This carriage runs at up to 1 m/s along a belt-driven track in a dusty packaging hall; 240 a year. Take the track's centreline at pulley-axis height as datum. Two 8 mm rods lie 19.5 mm to each side, 3.5 up. Four grooved rollers, 24 mm across and 11 thick on M6 studs with a shoulder 10 mm across and 3 high, run outside them, 34 mm from the centreline. Two have studs eccentric by 0.5 mm, adjusted against lock nuts that need a 10 mm socket. The track is 50 mm wide and its top lies 20 up, with a 32 mm belt groove in it. The ends of a 15 mm belt meet there in a clamp 30.6 mm wide, whose upper face lies 15.3 up. The load bolts on at 33 up, with four M6 screws on 70 x 80 mm. A wiper at each corner takes an M4 screw, 33 to the side and 24 up. Loads reach 150 N downward, or 120 N sideways with 13 N·m of overhang.

The rollers' places relative to each other matter most, so I mill one block of 6061, 90 x 100 x 35 mm, that straddles the track. The overhang puts about 13 / 0.039 = 330 N on a pair of rollers. Each takes 165 N at the rod, 14.5 mm from its stud's axis, which bends the stud with 2.4 N·m. The groove's edge meets the rod 2.5 mm to the side of its middle and 3.1 mm above or below, so the roller is also pushed outward with 165 x 2.5 / 3.1 = 130 N, and the sideways load can add 60 N. Both act 8.5 mm under the shoulder's face, and bring the bending to 2.4 + 190 x 0.0085 = 4.0 N·m. The stud's 10 mm shoulder carries that as long as it is clamped: with 5 kN of tension, from about 6 N·m of tightening, it starts to lift only at 5000 x (10² + 6²) / (8 x 10) = 8500 N·mm, or 8.5 N·m. An eccentric stud stands 0.5 mm off its shoulder's middle. At the worst, with the throw straight across the track, the ring of contact has 50.3 mm² and 416 mm⁴, its far edge lies 4.72 mm from its centroid and the stud 0.78 mm, so it starts to lift at 5000 x (416 / (50.3 x 4.72) - 0.78) = 4900 N·mm, or 4.9 N·m: enough, but with much less to spare.

Each roller sits in a 26 mm pocket with 3 mm of wall outside it. That leaves 1 mm round the fixed rollers, and 0.5 mm on one side of the eccentric ones. The fixed pair screws into blind M6 threads 56 mm apart. The eccentric pair passes through 6.1 mm holes to lock nuts in 17 mm pockets, wide enough for the socket. These two stand only 36 mm apart: at 56 their pockets would break into the M6 threads for the load.

The underside is relieved 52 mm wide over the track. In the middle a land comes down to 15.3 mm to meet the belt clamp, with a shallow channel for the belt's back. The clamp's four M4 screws go in from above, with sunk heads, so the load's plate lies flat.

The model, in FreeCAD:

```python
"""Carriage."""

import FreeCAD as App
import Part
from FreeCAD import Vector

X, Z = Vector(1, 0, 0), Vector(0, 0, 1)
PITCH = {3: 0.5, 4: 0.7, 5: 0.8, 6: 1, 8: 1.25, 10: 1.5, 12: 1.75, 16: 2}
CORE = {3: 2.5, 4: 3.3, 5: 4.2, 6: 5, 8: 6.8, 10: 8.5, 12: 10.2}
CLEAR = {3: 3.4, 4: 4.5, 5: 5.5, 6: 6.6, 8: 9, 10: 11, 16: 17.5}
COUNTERBORE = {3: 6.5, 4: 7.5, 5: 9.5, 6: 11, 8: 14}
MOD_W = 50
MOD_TOP = 20
MOD_SIDE = MOD_W / 2
CAR_L, CAR_W, CAR_LOW, CAR_TOP = 90, 100, -2, 33
CAR_HOLES = [(x, y) for x in (-35, 35) for y in (-40, 40)]
ROLLER_Y = 34
ROLLER_SEAT = 12
ROLLER_NUT = 22
FIXED_ROLLERS, SET_ROLLERS = [(x, ROLLER_Y) for x in (-28, 28)], [(x, -ROLLER_Y) for x in (-18, 18)]  # the second pair has eccentric studs
WIPER_SCREW = (33, 24)
CLAMP_W = 30.6
CLAMP_Z = 15.3
CLAMP_HOLES = [(x, y) for x in (-15, 15) for y in (-11.5, 11.5)]
CLAMP_SEAT = 26


def block(x0, x1, y0, y1, z0, z1):
    corner = Vector(min(x0, x1), min(y0, y1), min(z0, z1))
    return Part.makeBox(abs(x1 - x0), abs(y1 - y0), abs(z1 - z0), corner)


def holes(shape, points, along, d, depth):
    return shape.cut([Part.makeCylinder(d / 2, depth, Vector(*p), along) for p in points])


def tapped(shape, points, along, size, depth, blind=False):
    """Tapped holes; a blind one is drilled three pitches deeper."""
    shape = holes(shape, points, along, size, depth)
    if blind:
        shape = holes(shape, points, along, CORE[size], depth + 3 * PITCH[size])
    return shape


def counterbored(shape, points, along, size, sink, depth):
    shape = holes(shape, points, along, CLEAR[size], depth)
    return holes(shape, points, along, COUNTERBORE[size], sink)


carriage = block(-CAR_L / 2, CAR_L / 2, -CAR_W / 2, CAR_W / 2, CAR_LOW, CAR_TOP)
carriage = carriage.makeFillet(1, [e for e in carriage.Edges if e.BoundBox.ZLength > 1])
carriage = carriage.cut(block(-CAR_L, CAR_L, -MOD_SIDE - 1, MOD_SIDE + 1, CAR_LOW, CLAMP_Z))
for s in (-1, 1):  # over the profile's lips
    carriage = carriage.cut(block(-CAR_L, CAR_L, s * CLAMP_W / 2, s * (MOD_SIDE + 1), CLAMP_Z, MOD_TOP + 1))
carriage = carriage.cut(block(-CAR_L, CAR_L, -7.7, 7.7, CLAMP_Z, CLAMP_Z + 1.8))  # the belt's back
carriage = carriage.removeSplitter()
carriage = holes(carriage, [(x, y, CAR_LOW) for x, y in FIXED_ROLLERS + SET_ROLLERS], Z, 26, ROLLER_SEAT - CAR_LOW)
carriage = tapped(carriage, [(x, y, ROLLER_SEAT) for x, y in FIXED_ROLLERS], Z, 6, 12, blind=True)
carriage = holes(carriage, [(x, y, ROLLER_SEAT) for x, y in SET_ROLLERS], Z, 6.1, ROLLER_NUT - ROLLER_SEAT)
carriage = holes(carriage, [(x, y, CAR_TOP) for x, y in SET_ROLLERS], -Z, 17, CAR_TOP - ROLLER_NUT)  # room for a 10 mm socket
carriage = tapped(carriage, [(x, y, CAR_TOP) for x, y in CAR_HOLES], -Z, 6, 13, blind=True)
carriage = counterbored(carriage, [(x, y, CAR_TOP) for x, y in CLAMP_HOLES], -Z, 4, CAR_TOP - CLAMP_SEAT, CAR_TOP - CLAMP_Z)
for s in (-1, 1):
    carriage = tapped(carriage, [(s * CAR_L / 2, k * WIPER_SCREW[0], WIPER_SCREW[1]) for k in (-1, 1)], X * -s, 4, 9, blind=True)

result = carriage.removeSplitter()
Part.show(result)
```
